Between a planet carrier's rear face and the inner ring of its tapered bearing there is a gap of 9.5 that a clamped piece must fill. It sits on the bearing's journal, 65.04, which has a root radius of 2 at the carrier's face.

The same piece keeps three planet pins from backing out. Their heads are 26 across, centred 48.125 from the axis, and end 0.2 below the carrier's face. The bearing ring's small end is about 78 outside, and its rollers begin beyond that. The housing around has a bore of 118.

A nut clamps the stack with about 32 kN. Everything runs in grease at 80 rpm. Make 300 a year.

Length and bore follow from the gap and the journal: 9.5, and 65.12 so that it slides on. The outside is the real choice. It must reach past 35.1, where the pin heads begin, yet stay within the bearing ring's 78 so that it keeps off the rollers. I take 77, which covers about 3 of each head inside the edge chamfer.

At the carrier's end the bore has a chamfer of 2, which clears the journal's R2 root so that the face seats flat. The other edges have 0.5.

I turn it from tempered 42CrMo4 hollow bar. Both faces are ground parallel, because any wedge here would tilt the bearing ring when the nut is tightened.

CAD program (CadQuery, mm):

```python
"""Cone spacer."""

import cadquery as cq

edge = 0.5
cone_seat = 0.04
plate_slip = 0.08
# rear bearing: ISO 355 T7FC 065, steep for the thrust: C = 194 kN, load centre 44 from the cup's wide face
rear_bearing_bore = 65
rear_bearing_width = 37
rear_bearing_cone_width = 33.5
rear_cheek_end = 234
rear_bearing_at = 240
journal_r = 2
spacer_d = 77
rear_bearing_end = rear_bearing_at + rear_bearing_width
rear_cone_at = rear_bearing_end - rear_bearing_cone_width

rear_journal_d = rear_bearing_bore + cone_seat
spacer_length = rear_cone_at - rear_cheek_end

spacer = (
    cq.Workplane("XY")
    .circle(spacer_d / 2)
    .extrude(spacer_length)
    .edges("%CIRCLE")
    .chamfer(edge)
    .faces(">Z")
    .workplane()
    .hole(rear_journal_d + plate_slip)
)
# the bore's mouths: the wide one clears the journal's radius
spacer = spacer.faces("<Z").edges(cq.selectors.RadiusNthSelector(0)).chamfer(journal_r)
spacer = spacer.faces(">Z").edges(cq.selectors.RadiusNthSelector(0)).chamfer(edge)

result = spacer
```
